- Lower shell of a desk figure's round head, which holds a pincushion under a hinged dome.
- Datum: the head's centre, on the seam with the upper shell; sizes in mm.
- Upper shell: 81.4 across. Three screws from below, 33.5 out, one at the back and two 117° to either side; joint faces 1 above the seam. A visor window, 59 wide, opens in front from the seam upwards.
- Neck: thrust face 15 below. Key 14 round with flats 11 × 12, 1.6 deep; screw from above.
- Cushion cup: floor 10.8 below, with a ring 26.2 inside, 1.6 deep.
- Ears: 20.4 spigots on the seam, left and right, seats 40.9 out. Their keys, 7.8 high, start 34.9 out.
- Face strip: radius 38.8 outside, 1.4 thick, lower edge 3 below, with a 1.3 notch in front.
- Dome: a stiff barb, 0.9 deep, comes down in front, its tip 31.5 out and 9.9 above. It should hold with about 6 N.
- 30,000 a year.

Everything in the head drops in from above, so the shell is an open ABS bowl with 1.8 mm walls, ribs to locate its contents and towers for the three screws.

The dome's barb is stiff, so the spring has to be here. A finger 8.2 mm wide and 1.7 mm thick rises from the floor and hooks over the barb. A rib braces its foot up to 5 mm below the seam. Even if all bending happened in the 15.9 mm above that rib, 0.85 mm would strain it by 3 × 1.7 × 0.85 / (2 × 15.9²) = 0.9%. A window in the floor lets the mould reach the hook's underside.

The face strip stands in three ribs, and the middle one rises 1.4 mm into its notch, so that the face can't slide round. A ring on the floor centres the cup. The seam's lip is 1 mm high and stops short of the ear bosses, whose walls are too thin to halve.

The model, in build123d:

```python
"""Head lower."""

from functools import cache
from math import radians, tan
from build123d import *

WALL = 1.8
THIN = 1.5  # wall round the neck's key
RIB = 1.1
DRAFT = 1
PLAY = 0.2  # on the diameter of a moulded bearing
LIP_HIGH, LIP_PLAY = 1.2, 0.1  # step joint between two shells
CLEAR_D = 2.6
WELL_D = 5
TOWER_D = 7.8
PIVOT_D = 14
PIVOT_FLATS = (11, 12)
KEY_DEEP = 1.6
HEAD_R, HEAD_HALF, HEAD_ROUND = 40.7, 15, 9.5
HEAD_SCREW_R, HEAD_SCREW_ANGLES, HEAD_JOINT_Z, HEAD_LIP = 33.5, (-27, 90, 207), 1, 1
DOME_R = 30.6
DOME_SEAT_Z = 14
BARB = 0.9
BARB_Z = -4.1
BARB_ANGLE = 40
FINGER_WIDE, FINGER_THICK, FINGER_ROOT_Z = 8.2, 1.7, -5  # the spring of the dome's catch, in the lower head shell
CUP_Z = (-10.8, DOME_SEAT_Z - WALL)
CUP_RING_R = 13
VISOR_WIDE = 59
CHIN_ANGLE = 44
CHIN_R = 1.3
STRIP_Z = -3
STRIP_THICK = 1.4
STRIP_KEY_HIGH = 1.4  # the middle rib rises so far into a notch of the face strip
EAR_X = 40.9
EAR_BOSS_R = 12.8
EAR_BLEND = 3
SPIGOT_D = 20.4
SPIGOT_IN = 6
EAR_RIB_Z = 4
CUT, KEEP = Mode.SUBTRACT, Mode.INTERSECT


def lean(depth, angle=DRAFT):
    return abs(depth) * tan(radians(angle))


def outline(points):
    """A closed outline through (u, v) or (u, v, corner radius)."""
    with BuildSketch() as sketch:
        Polygon(*[p[:2] for p in points], align=None)
        for u, v, radius in (p for p in points if len(p) == 3):
            fillet(sketch.vertices().sort_by_distance((u, v, 0))[0], radius)
    return sketch.sketch


def spun(profile):
    """A sketch of (radius, z), revolved about z."""
    with BuildPart() as part:
        with BuildSketch(Plane.XZ):
            add(profile)
        revolve(axis=Axis.Z)
    return part.part


def turned(points):
    return spun(outline(points))


def pin(d, root, tip, draft=0.6):
    """A drafted boss or cored hole along z, d across at its tip."""
    return turned([(0, root), (d / 2 + lean(tip - root, draft), root), (d / 2, tip), (0, tip)])


def prism(profile, root, tip, plane=Plane.XY, draft=0.0):
    with BuildPart() as part:
        with BuildSketch(plane.offset(root)):
            add(profile)
        extrude(amount=tip - root, taper=draft)
    return part.part


def block(u, v, w, plane=Plane.XY, draft=0.0):
    """u and v: from and to across; w: root and tip."""
    return prism(outline([(u[0], v[0]), (u[1], v[0]), (u[1], v[1]), (u[0], v[1])]), *w, plane, draft)


def about(middle, size):
    return middle - size / 2, middle + size / 2


def side_of(plane, way=1):
    return block(about(0, 300), about(0, 300), (0, way * 150), plane)


def key_shape(d, flats, play=0.0):
    with BuildSketch() as sketch:
        Circle(d / 2)
        Rectangle(*(size + play for size in flats), mode=KEEP)
    return sketch.sketch


def key_pocket(d, flats):
    """Takes a pivot's key and its screw; z runs into the shell."""
    with BuildPart() as part:
        add(prism(key_shape(d + 0.1, flats, 0.15), 0, KEY_DEEP))
        add(pin(CLEAR_D, KEY_DEEP, KEY_DEEP + WALL + 1))
    return part.part


def key_boss(d):
    return pin(d + 2 * THIN, WALL / 2, KEY_DEEP + WALL, 2)


def screw_well(mouth, joint):
    """Counterbore and clearance hole of a screw tower that ends at the joint face."""
    way = 1 if joint > mouth else -1
    with BuildPart() as part:
        add(pin(WELL_D, mouth, joint - way * WALL))
        add(pin(CLEAR_D, joint - way * WALL, joint))
    return part.part


def step_joint(seam, plane, male, wall=WALL, high=LIP_HIGH):
    """The lip (male) or its rebate along a seam; both stand on the plane's upper side."""
    with BuildPart() as part:
        if male:
            extrude(seam(wall / 2 + LIP_PLAY / 2), high, dir=plane.z_dir)
            extrude(seam(wall), high, dir=plane.z_dir, mode=CUT)
        else:
            extrude(seam(wall / 2 - LIP_PLAY / 2), high + 0.1, dir=plane.z_dir)
    return part.part


def equator(skin):
    """The seam of a body that is split at z = 0, as a function of the inset."""
    return lambda inset: section(skin(inset), Plane.XY, mode=Mode.PRIVATE)


def head_drum(inset):
    r, half = HEAD_R - inset, HEAD_HALF - inset
    edge = r - lean(half)
    return turned([(0, -half), (edge, -half, HEAD_ROUND - inset), (r, 0), (edge, half, HEAD_ROUND - inset), (0, half)])


@cache
def head_skin(inset=0.0):
    end = EAR_X - inset
    ear_boss = turned([(0, 32), (EAR_BOSS_R + 1.3 - inset, 32), (EAR_BOSS_R + 0.3 * inset - inset, end - 0.4), (SPIGOT_D / 2 - 0.5, end), (0, end)])
    with BuildPart() as part:
        add(head_drum(inset))
        add([Rot(0, side * 90, 0) * ear_boss for side in (-1, 1)])
        if inset <= 0:
            fillet(part.edges(Select.NEW), EAR_BLEND)
    return part.part


def head_room():
    """The inside of both shells, with the ribs behind the ear spindles."""
    back = EAR_X - SPIGOT_IN - 0.1
    with BuildPart() as part:
        add(head_skin(WALL))
        for side in (-1, 1):
            for way in (-1, 1):
                add(block(about(side * (back - 0.7), 1.5), about(0, 8), (way * HEAD_HALF, way * EAR_RIB_Z), draft=0.6), mode=CUT)
    return part.part


def head_lip(male):
    """It stops short of the ear bosses, whose walls are too thin to halve."""
    gap = 2 * (EAR_BOSS_R + 1.2 + (PLAY if male else 0))
    return step_joint(equator(head_skin), Plane.XY, male, high=HEAD_LIP) - block(about(0, 100), about(0, gap), (-1, 3))


def ear_bores():
    with BuildPart() as part:
        for side in (-1, 1):
            add(Rot(0, side * 90, 0) * pin(SPIGOT_D + PLAY, EAR_X - 4, EAR_X + 1, 0))
    return part.part


def head_screws():
    return [Rot(0, 0, angle) * Pos(HEAD_SCREW_R, 0) for angle in HEAD_SCREW_ANGLES]


def chin():
    """The bead under the visor."""
    r = HEAD_R - 0.25
    with BuildSketch(Plane.XZ) as sketch:
        with Locations((r, 0)):
            Circle(CHIN_R)
    with BuildPart() as part:
        revolve(sketch.sketch, Axis.Z, 2 * CHIN_ANGLE)
    return Rot(0, 0, -90 - CHIN_ANGLE) * part.part


BARB_Y = -DOME_R - BARB
HOOK_Z = DOME_SEAT_Z + BARB_Z + (BARB - 0.05) / tan(radians(BARB_ANGLE))  # where the finger's hook is highest over the barb


def dome_finger():
    """It rises from the floor, braced by a rib at its foot, and hooks over the dome's barb."""
    face, knee, top = BARB_Y - 0.1, HOOK_Z - BARB / tan(radians(BARB_ANGLE)), HOOK_Z + 0.9
    floor, slant = 0.6 - HEAD_HALF, lean(knee + HEAD_HALF, 0.55)
    finger = outline([(face - slant, floor), (face, knee), (face + BARB, HOOK_Z), (face + BARB, HOOK_Z + 0.2), (face + 0.3, top), (face - FINGER_THICK, top), (face - FINGER_THICK - slant, floor)])
    with BuildPart() as part:
        add(block(about(0, FINGER_WIDE + 0.4), (face - 3, face + 2), (floor, top), draft=0.55))
        add(prism(finger, -FINGER_WIDE, FINGER_WIDE, Plane.YZ), mode=KEEP)
        add(block(about(0, RIB), (face - 5, face - 1), (WALL - HEAD_HALF, FINGER_ROOT_Z), draft=0.6))
    return part.part


def finger_window(top):
    """Through the floor, under the hook."""
    face = BARB_Y - 0.1 - lean(HOOK_Z + HEAD_HALF, 0.55)
    return block(about(0, FINGER_WIDE + 0.6), (face, face + 3), (-HEAD_HALF - 0.1, top), draft=0.55)


neck = Pos(0, 0, -HEAD_HALF)
floor, behind = WALL - HEAD_HALF, HEAD_R - WALL - 0.25 - STRIP_THICK
with BuildPart() as room:
    add(head_room())
    with Locations(*head_screws()):
        add(pin(TOWER_D, -HEAD_HALF, HEAD_JOINT_Z), mode=CUT)
    for angle, key in ((-125, 0), (-90, STRIP_KEY_HIGH), (-55, 0)):  # the face strip stands in these ribs, and the middle one keys it
        add(Rot(0, 0, angle) * block((behind - 1, HEAD_R), about(0, RIB + 0.2), (-HEAD_HALF, STRIP_Z + key), draft=0.6), mode=CUT)
        add(Rot(0, 0, angle) * block((behind - 1.6, behind + 0.1), about(0, 2.2), (-HEAD_HALF, -0.5), draft=0.6), mode=CUT)
with BuildPart() as part:
    add(head_skin())
    add(side_of(Plane.XY), mode=CUT)
    add(room.part, mode=CUT)
    add(head_lip(True))
    add(block(about(0, VISOR_WIDE + 1), (-50, 0), (0, 3)), mode=CUT)
    with Locations(*head_screws()):
        add(pin(TOWER_D, -1, HEAD_JOINT_Z))
        add(screw_well(-HEAD_HALF, HEAD_JOINT_Z), mode=CUT)
    add(ear_bores(), mode=CUT)
    add(chin())
    add(finger_window(floor + 0.1), mode=CUT)
    add(dome_finger())
    add(turned([(CUP_RING_R - 1.3, floor), (CUP_RING_R + 0.1, floor), (CUP_RING_R, CUP_Z[0] - PLAY), (CUP_RING_R - 1.2, CUP_Z[0] - PLAY)]))
    add(neck * key_boss(PIVOT_D))
    add(neck * key_pocket(PIVOT_D, PIVOT_FLATS), mode=CUT)

result = part.part
```
